Two joints of a robot arm are driven by worms. Each worm's end bearing sits in an open bore, and this piece closes the bore and holds the bearing in. The same piece serves both joints.

All sizes in mm from the bore's axis and the housing's end face:
- Angular contact bearing 12 × 32 × 10, its outer face level with the housing. Only the outer ring may be touched, and the inner ring turns.
- The worm's end stays 0.5 below the face.
- The housing has four M3 threads at ±15.5, ±15.5, 7 deep.
- A hull plate lies 20.6 from the axis on one side.
- End thrust: 4.4 kN at the shoulder joint's peak torque (220 N m at a 50 wheel radius).
- Grease inside, weather outside. Shims may lie under it.
- 120 a year.

The cap is a small plate under a large push. Four screws share 4.4 kN, 1.1 kN each, which is about 220 MPa in an M3 thread. A2-70 screws yield at 450.

The plate has to carry that push from the bearing ring out to the screws, about 8 mm further from the axis. I use 4.76 mm 6061-T6. It bends little over that distance and is deep enough for countersunk heads.

A 40 mm square with 4 mm corners covers the 32 mm bore and passes under the hull plate with 0.6 mm to spare. A recess 25 across and 1 deep clears the inner ring, so only the outer ring is pressed.

Bare metal and shims don't keep weather out or grease in. The cap and any shims go on with a thin film of sealant round the bore, kept off the bearing.

Outline and holes are laser-cut, and countersinks and recess follow on the mill.

The part in CadQuery (millimetres):

```python
"""Worm cap."""

import cadquery as cq

T3_16 = 4.76
CLEAR = {3: 3.4}

CAP_HALF, CAP_SCREW = 20, 15.5


def make_worm_cap():
    return (
        cq.Workplane("XY")
        .box(2 * CAP_HALF, 2 * CAP_HALF, T3_16, centered=(True, True, False))
        .edges("|Z")
        .fillet(4)
        .faces("<Z")
        .workplane()
        .hole(25, 1)  # clears the inner ring
        .faces(">Z")
        .workplane()
        .rarray(2 * CAP_SCREW, 2 * CAP_SCREW, 2, 2)
        .cskHole(CLEAR[3], 2.24 * 3, 90)
    )


result = make_worm_cap()
```
